Two side plates, 32 mm apart inside, carry each retracting leg of a drone and its drive. One design should serve both sides. Datum: the leg's pivot; x outward, z up, in mm.

- Leg pivot: 5 mm, at (0, 0).
- Crank shaft: 8 mm, turning, at (22.8, 36.7).
- Crank's stop pin: 5 mm, at (31.8, 28.6).
- Servo posts: M3, at x = 8.8 and 56.8, z = 31.7 and 41.7.
- Frame base: ribs between the plates from x = 36.5 to 72.5, above z = 46; a flange overhead at z = 59.5. The flange's M3 screw heads, at x = 44 and 67, overhang the plates and reach down to z = 57.85.

Through the plate's plane swing a 5 mm pin, 25.6 mm from the pivot, from -10 to -93 degrees, and an M4 nut, 48 mm from it, from +11 to -72. A hard landing on one leg pushes each plate up with 1,225 N at the crank shaft and down with 1,000 N at the pivot. Make 20,000 a year.

All the loads lie in the plate's plane, so a flat blank is enough: 4 mm 6061-T6, laser-cut, with the bores reamed in one jig so that the axes line up across the pair. Both plates have the servo's holes, which makes them alike.

The crank shaft bears on its bore with 1,225 N / (8 x 4) = 38 MPa. The landing also tries to turn the plate on the base with about 16 N m. Screws in clearance holes could slip under that, so two 5 mm spring pins, 24 mm apart, take it with roughly 0.8 kN on the worse one. Two M4 screws between them only hold the plate on.

The top edge is at z = 57, 2.5 mm under the flange and 0.85 mm under its screw heads. The lower outer edge slants up from the pivot toward the base, which leaves the swinging pin and nut free. A 16 mm hole between the pivot and the crank shaft saves weight.

The part in build123d (millimetres):

```python
"""Leg cheek. Two alike carry the leg's pivot, the crank shaft and its stop, each in double shear.

Drawn lying flat, with the leg's pivot at the origin: x runs outward, y is the brief's z, and z is the thickness.
"""

from math import atan2, cos, degrees, radians, sin
from build123d import *

CLEAR = {3: 3.4, 4: 4.5}
PIN_GRIP = 0.03
PIVOT_D = 5
LEG_UP = 11
LEG_DOWN = -72
BASE_FRONT = 72.5
CHEEK_T = 4
CHEEK_TOP = 57
CHEEK_ROW_Z = 51.5
CHEEK_PIN_D = 5
CHEEK_PINS, CHEEK_SCREWS = [(x, CHEEK_ROW_Z) for x in (42, 66)], [(x, CHEEK_ROW_Z) for x in (49.5, 58.5)]
LINK_PIN_AT = (26, 15)
LINK_L = 37
LINK_PIN_D = 5
CRANK_R = 20
CRANK_END_R = 5.5
CRANK_SWING = 187
CRANK_SHAFT_D = 8
SERVO_OFFSET = 10
SERVO_HOLES = (48, 10)
DOWN = (Align.CENTER, Align.CENTER, Align.MAX)


def turned(point, angle):
    """A point in a plane, turned about the origin."""
    c, s = cos(radians(angle)), sin(radians(angle))
    return (point[0] * c - point[1] * s, point[0] * s + point[1] * c)


def polar(radius, angle, centre=(0, 0)):
    x, y = turned((radius, 0), angle)
    return (centre[0] + x, centre[1] + y)


LINK_ANGLE = (LEG_UP + LEG_DOWN) / 2 + degrees(atan2(LINK_PIN_AT[1], LINK_PIN_AT[0])) + 90
LINK_FOOT = turned(LINK_PIN_AT, LEG_UP)
CRANK_AT = polar(LINK_L - CRANK_R, LINK_ANGLE, LINK_FOOT)
CRANK_STOP_AT = polar(CRANK_END_R + LINK_PIN_D / 2, LINK_ANGLE + CRANK_SWING + 90, polar(9, LINK_ANGLE + CRANK_SWING, CRANK_AT))
SERVO_AT = (CRANK_AT[0] + SERVO_OFFSET, CRANK_AT[1])
SERVO_SCREWS = [(SERVO_AT[0] + i * SERVO_HOLES[0] / 2, SERVO_AT[1] + j * SERVO_HOLES[1] / 2) for i in (-1, 1) for j in (-1, 1)]
CHEEK_BORES = [((0, 0), PIVOT_D), (CRANK_AT, CRANK_SHAFT_D), (CRANK_STOP_AT, LINK_PIN_D - PIN_GRIP),
               *[(at, CHEEK_PIN_D) for at in CHEEK_PINS]]


def holes(plane, points, d, depth):
    """Plain holes that go in from a plane, against its normal."""
    with Locations(plane), Locations(*points):
        Cylinder(d / 2, depth, align=DOWN, mode=Mode.SUBTRACT)


def above(z):
    return Plane.XY.offset(z)


def outline(*corners):
    """A sketch through corners (x, y), each rounded if it is given as (x, y, radius)."""
    points = [c[:2] for c in corners]
    clockwise = sum(a[0] * b[1] - a[1] * b[0] for a, b in zip(points, points[1:] + points[:1])) < 0
    with BuildSketch() as sketch:
        Polygon(*(points[::-1] if clockwise else points), align=None)
        for x, y, radius in (c for c in corners if len(c) == 3):
            fillet(sketch.vertices().sort_by_distance((x, y, 0))[0], radius)
    return sketch.sketch


def cheek_blank():
    with BuildSketch() as sketch:
        add(outline((-8, -8, 7.5), (6, -8, 7), (38, 20, 12), (62, 26, 8), (BASE_FRONT, 44, 6), (BASE_FRONT, CHEEK_TOP, 4),
                    (34, CHEEK_TOP, 4), (26, 48, 6), (2, 48, 5), (-8, 10, 10)))
        with Locations((13, 17)):
            Circle(8, mode=Mode.SUBTRACT)
        with Locations(*CHEEK_SCREWS):
            Circle(CLEAR[4] / 2, mode=Mode.SUBTRACT)
    return sketch.sketch


with BuildPart() as part:
    extrude(cheek_blank(), CHEEK_T)
    for at, d in CHEEK_BORES:
        holes(above(CHEEK_T), [at], d, CHEEK_T)
    holes(above(CHEEK_T), SERVO_SCREWS, 3, CHEEK_T)

result = part.part
```
